The user sets air pressure with this knob, pushes it down to lock it and can padlock it. Heights count from the roof of the fixed bell below.
- The adjusting screw has a 6.5 mm square from 2 to 9 mm, a 2.5 mm neck to 11.5 mm and a 4 mm head to 13.5 mm. It needs 0.35 N m at 8 bar.
- The roof has 24 radial teeth, 3 mm high, between radii of 7.7 and 9.2 mm, round a hub 2.5 mm high. They lock the knob when it is down. Lifting it 3 mm must free it, still driving the screw.
- The bell's tower is 21 mm across. Sprung bumps and fixed barbs on it reach 22.2 mm. The bumps' crests lie 16.2 to 18 mm below the roof, the barbs' undersides 15 mm below.
- A steel plate, 10.5 x 1 mm, slides out 7.5 mm under the screw's head to block the lift. It must stay where it is put. Pushed in, it reaches from 10.3 mm behind the screw's axis to 13 mm in front, where a tab hangs 4.5 mm below it.
- An M30 x 1.5 nut with a 28.38 mm core passes over the knob.
- Hands may be oily. 50,000 a year.

Turning, locking and padlocking all happen in one piece, which slides on the screw and snaps over the bell. Acetal suits both the sliding and the snap, and it is injection moulded.

Eight ribs bring the grip to 27.6 mm, which still passes the nut. At 0.35 N m, finger and thumb each push with 350 / 27.6 = 13 N. The ribs' flanks slope so that two slides can draw off them.

A 6.9 mm square socket slides on the screw. With the knob lifted, 3.5 mm of the square is still engaged. Twenty-four pointed teeth inside overlap the bell's by 2.7 mm, so a 3 mm lift clears them. A bead in the 22.4 mm bore clicks past the sprung bumps and catches under the barbs.

The padlock plate's slot puts it 1.1 mm below the screw's head. The knob can rise only that far, and the teeth stay in mesh. A recess over the plate holds an O-ring of 1.2 mm cord in 0.95 mm of height, which brakes it.

CAD program (CadQuery, mm):

```python
"""Knob.

Heights count from its lower edge, which lies 20 mm below the top of the bell's roof when the knob is down.
RING_TOP, KNOB_Z and SPINDLE_Z count from the axis of the air ports; BELL_ROOF, the roof's underside, and BELL_H count from RING_TOP, and SPINDLE_TOP from SPINDLE_Z.
The padlock plate slides out toward -Y.
"""

from math import atan2, cos, radians, sin, tan
import cadquery as cq

DRAFT = 0.6
WALL = 2
PLAY = 0.2  # between mouldings
EDGE = 0.3
FINE_CORD = 1.2
FINE_GLAND = 0.95
RING_TOP = 20.5
BELL_ROOF = 38
BELL_H = 42.5
TEETH = 24
TOOTH_ROOT_R = 7.7
TOOTH_W = 0.9
TOOTH_POINT = 0.75
HUB_R = 6.6
KNOB_Z, KNOB_R, KNOB_RIB_R, KNOB_RIBS, KNOB_NECK_R = 40.5, 13.1, 13.8, 8, 11.8
GRIP_TOP, NECK_BOTTOM, CAP_BOTTOM, CAP_TOP, BUTTON_R, DIMPLE_D, KNOB_H = 19.7, 22.7, 26, 31.8, 6.5, 2.5, 35.5
KNOB_BORE_R = 11.2
KNOB_CEILING = 28
BEAD = 0.5
BEAD_Z = 1.4
LOCK_W = 10.5
LOCK_T = 1
LOCK_Z = 29.4
LOCK_FRONT = -13
LOCK_BACK = 10.3
KEYHOLE_D = 4.4
COLLAR_H = 1.5
DRIVE_AF = 6.5
LOCK_HEAD_D = 4
SPINDLE_TOP = 17.5
THRUST_T = 0.5
SPINDLE_Z = RING_TOP + BELL_ROOF - THRUST_T - COLLAR_H


def lean(height, angle=DRAFT):
    """What the draft takes off a wall of this height."""
    return abs(height) * tan(radians(angle))


def level(z):
    return cq.Workplane("XY", origin=(0, 0, z))


def rod(d, length, z):
    """A round boss or hole that starts at this height."""
    return level(z).circle(d / 2).extrude(length)


def lock_teeth(start, tip, near, far):
    """A ring of radial teeth; their pointed ends turn knob and bell into mesh."""
    r, shoulder = TOOTH_W / 2, tip + TOOTH_POINT
    root = r + lean(shoulder - start)
    tooth = (
        cq.Workplane("YZ")
        .polyline([(root, start), (r, shoulder), (0, tip), (-r, shoulder), (-root, start)])
        .close()
        .extrude(far - near)
        .val()
    )
    return cq.Workplane("XY").polarArray(near, 0, 360, TEETH).eachpoint(lambda loc: tooth.moved(loc))


def knob_hollow():
    hub, teeth, neck = RING_TOP + BELL_H - KNOB_Z, RING_TOP + BELL_ROOF + WALL + 0.3 - KNOB_Z, KNOB_NECK_R - 1.7
    r = KNOB_BORE_R
    hollow = (
        cq.Workplane("XZ")
        .polyline([(0, 0), (r, 0), (r, BEAD_Z - 0.7), (r - BEAD, BEAD_Z - 0.2), (r - BEAD, BEAD_Z + 0.2), (r, BEAD_Z + 0.7),
                   (r - lean(GRIP_TOP), GRIP_TOP - 1), (neck, NECK_BOTTOM - 1), (neck - 0.1, KNOB_CEILING),
                   (HUB_R, KNOB_CEILING), (HUB_R - lean(KNOB_CEILING - hub), hub), (0, hub)])
        .close()
        .revolve(360, (0, 0), (0, 1))
        .cut(lock_teeth(KNOB_CEILING, teeth, TOOTH_ROOT_R + EDGE, KNOB_BORE_R))
    )
    # slides on the screw's square
    square = level(hub).rect(DRIVE_AF + 2 * PLAY, DRIVE_AF + 2 * PLAY).extrude(LOCK_Z - hub, taper=DRAFT)
    return (
        hollow.union(square)
        .union(rod(LOCK_HEAD_D + 2 * FINE_CORD, LOCK_T + FINE_GLAND, LOCK_Z))  # for the O-ring that brakes the padlock plate
        .union(rod(KEYHOLE_D + PLAY, SPINDLE_Z + SPINDLE_TOP + 0.5 - KNOB_Z - LOCK_Z, LOCK_Z))
    )


# the ribs' flanks slope so that two slides draw off them
rib = cq.Workplane("XY").polyline([(0, -0.9), (0, 0.9), (-2, 3), (-2, -3)]).close().extrude(KNOB_H).val()
ribs = cq.Workplane("XY").polarArray(KNOB_RIB_R, 0, 360, KNOB_RIBS).eachpoint(lambda loc: rib.moved(loc))
knob = cq.Workplane("XY").polygon(2 * KNOB_RIBS, 2 * KNOB_R).extrude(KNOB_H).union(ribs)

out, crown = KNOB_RIB_R + 0.3, CAP_TOP + 0.4
drop = KNOB_H - crown
dome_r = (BUTTON_R**2 + drop**2) / (2 * drop)
half = atan2(drop, BUTTON_R)
outline = (
    cq.Workplane("XZ")
    .polyline([(0, 0), (out, 0), (out, GRIP_TOP - 0.4), (KNOB_R - 0.4, GRIP_TOP), (KNOB_NECK_R, NECK_BOTTOM),
               (KNOB_NECK_R, CAP_BOTTOM - 0.5), (out, CAP_BOTTOM), (out, CAP_TOP - 0.5), (KNOB_R - 0.4, CAP_TOP), (BUTTON_R, crown)])
    .threePointArc((dome_r * sin(half), KNOB_H - dome_r * (1 - cos(half))), (0, KNOB_H))
    .close()
    .revolve(360, (0, 0), (0, 1))
)
knob = knob.intersect(outline).cut(knob_hollow()).cut(rod(DIMPLE_D, EDGE, KNOB_H - EDGE))

# slot for the padlock plate
slot = (
    cq.Workplane("XZ", origin=(0, LOCK_BACK, LOCK_Z))
    .rect(LOCK_W + PLAY, LOCK_T + PLAY, centered=(True, False))
    .extrude(2 * KNOB_R)
)
# nail notch behind its tab
notch = cq.Workplane("XY", origin=(0, -KNOB_R, NECK_BOTTOM)).box(2.5, 5, LOCK_Z - NECK_BOTTOM, centered=(True, True, False))
# recess for its tab
flat = LOCK_FRONT + LOCK_T + PLAY
recess = (
    cq.Workplane("YZ")
    .polyline([(-out, NECK_BOTTOM), (flat, NECK_BOTTOM), (flat, LOCK_Z - 1), (flat + 1, LOCK_Z), (flat, LOCK_Z), (flat, KNOB_H), (-out, KNOB_H)])
    .close()
    .extrude((LOCK_W + PLAY) / 2, both=True)
)

result = knob.cut(slot).cut(notch).cut(recess)
```
